Under a transfer cart, a cast-iron gear case hangs beside each main girder, with its lowest edge only 44 mm above the floor. Something must meet a stray block or a raised floor joint before the iron does, in either direction of travel. That takes one piece before and one behind each case: four per cart, 240 a year.

It joins the girder's vertical outer face. The girder's underside is 320 mm above the floor and its corner is rounded at 16 mm, so the flat of the face starts at 336 mm. Measured outward from that face, the case's lowest edge lies at 33 to 61 mm, and its body ends at 160 mm. Along the cart, 180 mm is free. At least 35 mm must stay clear above the floor.

Assume that the cart pushes its foot against an obstacle with the drives' full 16 kN.

The window is narrow: lower than 44 mm, no lower than 35. I set the foot at 42, so the post meets an obstacle 2 mm before the case does. With so little in hand, the post has to be stiff.

S235 box section, 150 x 100 x 8 mm, stands upright with the 150 side across the cart. That covers the low edge and nearly all of the body. From the foot to the flat of the girder's face is 294 mm, so 16 kN gives 4.7 kN m and about 43 MPa.

The post is 400 mm long. Its upper 106 mm lies on the flat of the girder's side, which gives the welds height to hold that moment. One saw length, open at both ends, needs no further work.

The model, in CadQuery:

```python
"""Reducer guard, upright: z = 0 is its foot, 42 mm above the floor; x runs across the cart from the section's middle, 75 mm from the girder's face."""

import cadquery as cq

WALL = 8
GIRDER_R = 16
FENDER = (150, 100, 400)


def box_section(width, height, length):
    bore = (
        cq.Workplane("XY")
        .box(width - 2 * WALL, height - 2 * WALL, length, centered=(True, True, False))
        .edges("|Z")
        .fillet(GIRDER_R - WALL)
    )
    return (
        cq.Workplane("XY")
        .box(width, height, length, centered=(True, True, False))
        .edges("|Z")
        .fillet(GIRDER_R)
        .cut(bore)
    )


result = box_section(*FENDER)
```
